A pump motor lies in a sealed pod with its front pilot in a bore of the end wall. No screw may pass that wall, so this part must hold the motor from inside. It also carries one end of the circuit board.

Datum: the motor's axis, and the pod's middle plane, from which "out" is measured.
- The can is 36 mm across, from 40 to 90 mm out. Two tags stand on its rear face, 12 mm above and below the axis.
- A saddle in the pod carries the can from below, 43 to 45 mm out.
- Two bosses for 2.9 mm screws stand 47 mm out, 24.5 mm to either side, with tops 2.7 mm above the axis.
- The board's underside is 21.6 mm above the axis, with holes 38 mm out, 23 mm to either side.
- The battery ends 28 mm out; side walls stand 37 mm from the axis.

The propeller pushes the motor inward with 2.1 N and twists it with up to 90 mN·m. The can may reach 90 °C. 100,000 a year.

Screws may only stand beside the motor, so the part is a saddle over the top of the can, 2 mm thick and about 16 mm long, with an ear on each side. The ears' undersides lie 0.3 mm above the bosses, so the screws draw the saddle onto the can before the ears can touch. The twist puts only 90 / 49 = 1.8 N on a screw.

The propeller pushes the can inward, out of its bore. A 1.9 mm lip behind the can's rear face, with 0.3 mm of play, stops that. It is open in the middle for the tags.

Two posts rise from the ears to the board's height and take its screws. A thin web joins them. This saves separate posts in the pod. The saddle's top stays 1.6 mm under the board.

PC-ABS is stiff and stands the warm can. The part is injection moulded, parted under the ears, with no slides.

CAD program (build123d, mm):

```python
"""Motor clamp. Two screws draw it down on the can, and its lip keeps the motor's pilot in the wall. Its posts carry the board.
x is the distance out from the pod's middle plane; z = 0 lies 113 mm below the motor's axis."""

import math
from collections import namedtuple
from build123d import *

DRAFT = 1.0
PIN_DRAFT = 0.55
Screw = namedtuple("Screw", "d head high pilot clear boss")
SMALL = Screw(2.9, 5.5, 2.4, 2.3, 3.3, 6.6)
AXIS_Z = 113
POD_TOP = 135
MOTOR_OUT = 90
MOTOR_D = 36
MOTOR_L = 50
TERMINAL_Z = 12
CLAMP_FROM, CLAMP_TO, CLAMP_WALL, CLAMP_Z, CLAMP_EAR, CLAMP_SCREW = 37.8, 54, 2, AXIS_Z + 3, 3, (47, 24.5)
BOARD_Z = 134.6
BOARD_POST = (38, 23)
OUTWARD = Rot(0, 90, 0)


def drafted(outline, z0, z1, draft):
    """The outline stands at z0 and narrows toward z1."""
    with BuildPart() as feature:
        extrude(outline, amount=abs(z1 - z0), dir=(0, 0, 1), taper=draft)
    return Pos(0, 0, z0) * (feature.part if z1 > z0 else feature.part.mirror(Plane.XY))


def slab(length, width, radius, z0, z1, draft=DRAFT):
    with BuildSketch() as outline:
        RectangleRounded(length, width, radius) if radius else Rectangle(length, width)
    return drafted(outline.sketch, z0, z1, draft)


def turned(points):
    """A body of revolution about z through the points (r, z)."""
    with BuildPart() as feature:
        with BuildSketch(Plane.XZ):
            Polygon(*points, align=None)
        revolve(axis=Axis.Z)
    return feature.part


def peg(d, z0, z1, draft=DRAFT, lead=0.0):
    """d across at z0 and narrower toward z1. As a hole it takes a lead-in at z0."""
    way, tip = math.copysign(1, z1 - z0), d / 2 - abs(z1 - z0) * slope(draft)
    mouth = [(d / 2 + lead, z0), (d / 2, z0 + way * lead)] if lead else [(d / 2, z0)]
    return turned([(0, z0), *mouth, (tip, z1), (0, z1)])


def pilot(screw, z0, z1, brittle=False):
    """It is wider in polycarbonate and in glass-filled plastics."""
    return peg(screw.pilot + (0.3 if brittle else 0.1), z0, z1, PIN_DRAFT, lead=0.4)


def slope(angle):
    return math.tan(math.radians(angle))


def both_sides(shape):
    return [shape, shape.mirror(Plane.XZ)]


def clamp_hollow(grow=0.0):
    """The room of the motor's can, and of its tags behind the clamp's lip."""
    with BuildPart() as hollow:
        with Locations(Pos(0, 0, AXIS_Z) * OUTWARD):
            add(peg(MOTOR_D + 2 * grow, CLAMP_FROM, CLAMP_TO + 1, 0))
        add(Pos(MOTOR_OUT - MOTOR_L + 19.7 - grow, 0, 0) * slab(40, 50, 0, CLAMP_Z - 1, POD_TOP, PIN_DRAFT), mode=Mode.INTERSECT)
        with Locations(Pos(0, 0, AXIS_Z) * OUTWARD):
            add(peg(2 * (TERMINAL_Z + 3 + grow), CLAMP_FROM - 1, CLAMP_TO, 0))
    return hollow.part


top = CLAMP_Z + CLAMP_EAR
with BuildPart() as clamp:
    with Locations(Pos(0, 0, AXIS_Z) * OUTWARD):
        add(peg(MOTOR_D + 2 * CLAMP_WALL, CLAMP_FROM, CLAMP_TO, 0))
    add(Pos((CLAMP_FROM + CLAMP_TO) / 2, 0, 0) * slab(CLAMP_TO - CLAMP_FROM, 50, 0, CLAMP_Z, POD_TOP, PIN_DRAFT), mode=Mode.INTERSECT)
    add(Pos((CLAMP_FROM + CLAMP_TO) / 2, 0, 0) * slab(CLAMP_TO - CLAMP_FROM, 2 * CLAMP_SCREW[1] + 8, 2, CLAMP_Z, top, PIN_DRAFT))
    add(Pos(CLAMP_FROM + 1, 0, 0) * slab(2, 2 * BOARD_POST[1], 0, CLAMP_Z, top + 10, PIN_DRAFT))
    add(both_sides(Pos(*BOARD_POST, 0) * peg(SMALL.boss + 0.4, CLAMP_Z, BOARD_Z, PIN_DRAFT)))
    add(clamp_hollow(), mode=Mode.SUBTRACT)
    add(both_sides(Pos(*BOARD_POST, 0) * pilot(SMALL, BOARD_Z, top - 0.5)), mode=Mode.SUBTRACT)
    add(both_sides(Pos(*CLAMP_SCREW, 0) * peg(SMALL.clear, CLAMP_Z - 1, top + 1, 0)), mode=Mode.SUBTRACT)

result = clamp.part
```
